- Rim under a drone's removable nose panel; it also ties the upper and lower skins together along the nose.
- Datum: nose tip on the centre line; x sideways, y aft.
- Upper skin: 1.5 mm, double-curved. Its opening reaches x = ±322 and back to y = 1,140; a strip of skin remains ahead of it.
- Panel: the same thickness, flush, 8 mm smaller all round. Fourteen M4 screws hold it, 23 mm inside the opening at the sides and 20 mm at the back.
- Their nut plates are 18 mm across and sit under the rim.
- An 8 mm air-data probe passes through the nose tip.
- Suction on the panel at 180 km/h: about 920 N.
- The gap round the panel stays visible.
- Rain. Six a year.

The rim must lie one skin's thickness and a thin glue line under a double-curved surface. I lay it up in the body's own moulds, over sheet wax as thick as the skin, so panel and skin finish flush. Carbon laminate of 1 mm is enough. The screws hold 920/14 = 66 N on average, and the middle one at each side, with 220 mm of panel out to the centre line, 0.22 × 0.31 × 1,530 Pa = 104 N. At 23 mm from the skin's edge that is 2.4 N m, on some 64 mm of ledge. With one 120 g ply on each face of the bulking mat, threads square to the rim, the plies see about 330 MPa; carbon twill bears about 500.

The ledge reaches 35 mm into the opening. The panel covers 27 mm of it, which leaves room for the 18 mm nut plates. A film gasket of sealant, formed in place, fills the 0.15 mm between panel and ledge and keeps the rain out. Outside the opening the rim is bonded under the skin, 14 mm wide at the sides and 18 mm at the back.

At the front it continues round the leading edge to 15 mm below the nose line, so one moulding laps both skins and no separate joining strip is needed there. A 9 mm hole clears the probe, and 4.5 mm holes clear the screws. The part that shows in the gap is painted light grey.

CAD program (build123d, mm):

```python
"""Nose sill. It runs on round the leading edge, and joins both skins there. z is up from the floor: the nose tip lies at z = 790."""

import math
from bisect import bisect
from functools import cache
from build123d import *

SKIN = 1.5  # sandwich: 160 g twill at 45 degrees each side of 1.2 foam, 0.75 kg/m2; glass plies replace the core at edges and screws
LAMINATE = 1  # of flaps, sills, joining strips and flanges: two plies of 120 g on a bulking mat, 0.5 kg/m2
BOND = 0.15
EDGE_LAP = 15  # of the sill below the nose line, on the lower skin
LAP = 0.1  # between sheets that lie on each other
CLEAR = {3: 3.4, 4: 4.5, 5: 5.5, 6: 6.6, 8: 9}  # ISO 273 medium
JOINT_X, WING_TIP_X = 1300, 3510
BODY_ROWS = [
    (0, 0, 2900, 790, 960, 298, 238),
    (100, 64, 2894, 791, 960, 296, 232),
    (200, 215, 2874, 797, 962, 288, 217),
    (350, 495, 2820, 826, 967, 256, 199),
    (520, 835, 2730, 878, 974, 200, 181),
    (705, 1150, 2618, 930, 981, 144, 165),
    (900, 1400, 2525, 967, 986, 101, 137),
    (1100, 1590, 2488, 984, 988, 69, 92),
    (JOINT_X, 1735, 2535, 990, 990, 56, 56),
]  # NACA four-digit thickness
WING_ROWS = [BODY_ROWS[-1], (WING_TIP_X, 3170, 3788, 1102, 1156, 32, 32)]  # 5 degrees of washout trim the tailless wing
NOSE_RIM = [(0, 668, -200), (194, 876, 55), (62, 1060, 260)]  # arcs of the rim seen from ahead: x, z, radius
NOSE_PANEL_END = 1140
NOSE_TILT = 40
NOSE_SCREWS_XZ, NOSE_SCREWS_XY = [(100, 863), (202, 843), (274, 947)], [(299, 680), (299, 900), (299, 1120), (90, 1120)]
SILL_OUT, SILL_IN, SILL_HALF = 18, 35, 336
X = Vector(1, 0, 0)
Y = Vector(0, 1, 0)
sin, cos, tan = (lambda a, f=f: f(math.radians(a)) for f in (math.sin, math.cos, math.tan))


def lerp(a, b, f):
    return a + (b - a) * f


def spaced(a, b, n):
    return [lerp(a, b, k / n) for k in range(n + 1)]


def mirrored(points):
    return [(s * x, *rest) for x, *rest in points for s in ((1, -1) if x else (1,))]


def facing(at, way):
    return Plane(Vector(at), z_dir=Vector(way))


def fair(xs, ys, first, last):
    """A draughtsman's spline through the points, with the given slopes at its ends."""
    n = len(xs) - 1
    h = [b - a for a, b in zip(xs, xs[1:])]
    d = [(b - a) / w for a, b, w in zip(ys, ys[1:], h)]
    m = [first, *d[1:], last]
    for _ in range(40):
        for i in range(1, n):
            m[i] = (3 * (h[i] * d[i - 1] + h[i - 1] * d[i]) - h[i] * m[i - 1] - h[i - 1] * m[i + 1]) / (2 * (h[i - 1] + h[i]))

    def value(x):
        i = min(max(bisect(xs, x) - 1, 0), n - 1)
        t = (x - xs[i]) / h[i]
        return (1 + 2 * t) * (1 - t) ** 2 * ys[i] + t * t * (3 - 2 * t) * ys[i + 1] + h[i] * t * (1 - t) * ((1 - t) * m[i] - t * m[i + 1])

    return value


def slopes(a, b):
    return [(q - p) / (b[0] - a[0]) for p, q in zip(a[1:], b[1:])]


def naca(u):
    """Share of the full thickness at u squared of the chord."""
    return 2.969 * u - 1.26 * u**2 - 3.516 * u**4 + 2.843 * u**6 - 1.036 * u**8


def even_spline(points):
    return Edge.make_spline([Vector(p) for p in points], parameters=list(range(len(points))))


class Surface:
    """Sections across one axis, faired through rows. A subclass gives outer(a, t, part): the point at t on the section at a."""

    def __init__(self, rows, skin=SKIN, first=None, last=None):
        self.skin = skin
        places, *columns = zip(*rows)
        curves = [fair(places, *c) for c in zip(columns, first or slopes(*rows[:2]), last or slopes(*rows[-2:]))]
        self.row = cache(lambda a: [c(abs(a) if first else a) for c in curves])

    def normal(self, a, t, part):
        p = [v - w for v, w in zip(self.outer(a + 0.01, t, part), self.outer(a - 0.01, t, part))]
        q = [v - w for v, w in zip(self.outer(a, t + 1e-5, part), self.outer(a, t - 1e-5, part))]
        n = (p[1] * q[2] - p[2] * q[1], p[2] * q[0] - p[0] * q[2], p[0] * q[1] - p[1] * q[0])
        return [v * self.outward(part) / math.hypot(*n) for v in n]

    def point(self, a, t, part, depth=0):
        """The same, at a depth under the surface."""
        n = self.normal(a, t, part)
        n[self.across] = 0
        return tuple(p - v * depth / sum(w * w for w in n) for p, v in zip(self.outer(a, t, part), n))

    def shell(self, places, outer=0, inner=None, **which):
        """The sheet between two depths, lofted through the sections at these places."""
        wires = []
        for a in places:
            top, under = self.section(a, outer, **which), self.section(a, inner or self.skin, **which)
            wires.append(Wire([*top, Edge.make_line(top[-1] @ 1, under[-1] @ 1), *under[::-1], Edge.make_line(under[0] @ 0, top[0] @ 0)]))
        return Solid.make_loft(wires, ruled=len(places) == 2)


class Foil(Surface):
    """Body, wing or winglet: aerofoils across X. side is 1 above and -1 below; u runs from nose to tail."""

    across = 0

    def outward(self, side):
        return side

    def outer(self, x, u, side):
        nose, tail, z0, z1, up, down = self.row(x)
        return x, lerp(nose, tail, u * u), lerp(z0, z1, u * u) + side * ((up if side > 0 else down) * naca(u) + lerp(LAP, self.skin + BOND / 2, u * u))

    def section(self, x, depth, side, span=None, lap=0):
        """lap: it begins so far round the nose, on the other side. Without a span it is a whole skin's, whose edge is bevelled inside for the adhesive."""
        marks = span(x) if span else (self.rise(x, depth / 3, side), 0.25, 0.5, 0.75, 1)
        runs = [[self.point(x, u, side, depth) for u in spaced(a, b, 20 if span else 6)] for a, b in zip(marks, marks[1:])]
        beyond = [[self.point(x, u, -side, depth) for u in spaced(self.rise(x, lap, -side), 0, 5)[:-1]] + runs[0][:1]] if lap else []
        return [even_spline(points) for points in beyond + runs]

    def rise(self, x, height, side):
        """Where the section's nose has left the chord by this height."""
        return height / (2.969 * self.row(x)[4 if side > 0 else 5])

    def swept(self, places):
        """The frame of a moulding that lies along the leading edge."""
        start, end = self.chord(places[0], 0), self.chord(places[-1], 0)
        return Plane(start, x_dir=end - start, z_dir=(end - start).cross(Y))

    def edge_strip(self, lap):
        """The part of a section that the joining strip lines."""
        return dict(side=1, span=lambda x: (0, self.rise(x, lap, 1)), lap=lap)

    def behind_strip(self, x, lap):
        return max(self.point(x, self.rise(x, lap, side), side, LINING[1])[1] for side in (1, -1)) + LAMINATE

    def chord(self, x, s):
        nose, tail, z0, z1, *_ = self.row(x)
        return Vector(x, lerp(nose, tail, s), lerp(z0, z1, s))

    def u_at(self, x, value, side, depth=0, axis=1):
        """Where the section reaches this y (axis 1), or near its nose this z (axis 2)."""
        if axis == 1 and not depth:
            nose, tail, *_ = self.row(x)
            return math.sqrt(max(value - nose, 0) / (tail - nose))
        low, high, sign = 0, 1 if axis == 1 else 0.5, 1 if axis == 1 else side
        for _ in range(20):
            u = (low + high) / 2
            low, high = (u, high) if sign * (self.point(x, u, side, depth)[axis] - value) < 0 else (low, u)
        return u

    def height(self, x, y, side, depth=0):
        return self.point(x, self.u_at(x, y, side, depth), side, depth)[2]

    def spot(self, x, value, side, axis=1):
        """The tangent plane at a place on the outside."""
        u = self.u_at(x, value, side, axis=axis)
        normal = Vector(self.normal(x, u, side))
        return Plane(self.outer(x, u, side), x_dir=Y.cross(normal), z_dir=normal)

    def band(self, y0, y1, side):
        return lambda x: (self.u_at(x, y0, side), self.u_at(x, y1, side))


BODY = Foil(BODY_ROWS, first=[0] * 6, last=slopes(*WING_ROWS))
LINING = (SKIN + BOND, SKIN + BOND + LAMINATE)  # depths of what is bonded inside a skin


def punch(spots, d):
    """Holes square to a curved sheet."""
    add([Solid.make_cylinder(d / 2, 10, spot.offset(-5)) for spot in spots], mode=Mode.SUBTRACT)


def belt(circles):
    """The face inside a belt laid anticlockwise round circles (x, y, r); a negative r is a hollow, 0 a corner."""
    runs, edges = [], []
    for (x0, y0, r0), (x1, y1, r1) in zip(circles, circles[1:] + circles[:1]):
        angle = math.atan2(y1 - y0, x1 - x0) - math.acos((r0 - r1) / math.hypot(x1 - x0, y1 - y0))
        out = Vector(math.cos(angle), math.sin(angle))
        runs.append((Vector(x0, y0) + out * r0, Vector(x1, y1) + out * r1))
    for k, (start, end) in enumerate(runs):
        if circles[k][2]:
            edges.append(Edge.make_tangent_arc(runs[k - 1][1], runs[k - 1][1] - runs[k - 1][0], start))
        edges.append(Edge.make_line(start, end))
    return Face(Wire(edges))


NOSE_SPOTS = [BODY.spot(x, z, 1, axis=2) for x, z in mirrored(NOSE_SCREWS_XZ)] + [BODY.spot(x, y, 1) for x, y in mirrored(NOSE_SCREWS_XY)]
NOSE_SECTIONS = spaced(-SILL_HALF, SILL_HALF, 24)
NOSE_SPAN = BODY.band(0, NOSE_PANEL_END + SILL_OUT, 1)
NOSE_PULL = Plane((0, 0, 0), x_dir=X, z_dir=(0, -sin(NOSE_TILT), cos(NOSE_TILT)))
PITOT_Z, PITOT_D = BODY_ROWS[0][3], 8


def nose_outline(grow):
    """The nose panel's opening seen from ahead, grown all round: a face in x and z."""
    arcs = [(x, z, r + grow) for x, z, r in NOSE_RIM]
    half = [*arcs[1:], (arcs[-1][0] + arcs[-1][2], 1250, 0)]
    return belt([arcs[0], *half, *[(-x, z, r) for x, z, r in half[::-1]]])


def nose_rim(grow):
    """Spots along the rim's left half, from the front."""
    wire, (x, crest, r) = nose_outline(grow).outer_wire(), NOSE_RIM[-1]
    front = sorted((p for p in (wire @ (k / 90) for k in range(90)) if p.X > 12 and p.Y < crest - 10), key=lambda p: p.X / (crest - p.Y))
    spots = [BODY.spot(*p, 1, axis=2) for p in [(0, NOSE_RIM[0][1] - NOSE_RIM[0][2] - grow), *[(p.X, p.Y) for p in front], (x + r + grow, crest)]]
    return spots + [BODY.spot(x + r + grow, y, 1) for y in spaced(spots[-1].origin.Y, NOSE_PANEL_END + grow, 8)[1:]]


def nose_opening(grow, frame, depth=0):
    """Cuts along the frame's z through that rim, taken so deep under the surface."""
    half = [spot.offset(-depth).origin for spot in nose_rim(grow)]
    back = [BODY.spot(x, NOSE_PANEL_END + grow, 1).offset(-depth).origin for x in spaced(half[-1].X, -half[-1].X, 8)[1:-1]]
    rim = [Vector(-p.X, p.Y, p.Z) for p in half[:0:-1]] + half
    flat = lambda points: Edge.make_spline([p - frame.z_dir * (p.dot(frame.z_dir) + 200) for p in points])
    return Solid.extrude(Face(Wire([*[flat(rim).trim(k / 15, (k + 1) / 15) for k in range(15)], flat([rim[-1], *back, rim[0]])])), frame.z_dir * 1500)


PITOT_SPOT = facing((0, 0, PITOT_Z), -Y)


def under(spots, depth):
    return [Plane(spot.origin - spot.z_dir * depth, x_dir=spot.x_dir, z_dir=-spot.z_dir) for spot in spots]


with BuildPart() as sill:
    add(BODY.shell(NOSE_SECTIONS, *LINING, side=1, span=NOSE_SPAN, lap=EDGE_LAP))
    add(nose_opening(-SILL_IN, NOSE_PULL, LINING[1]), mode=Mode.SUBTRACT)
    punch(NOSE_SPOTS, CLEAR[4])
    punch([PITOT_SPOT], PITOT_D + 1)

result = sill.part
```
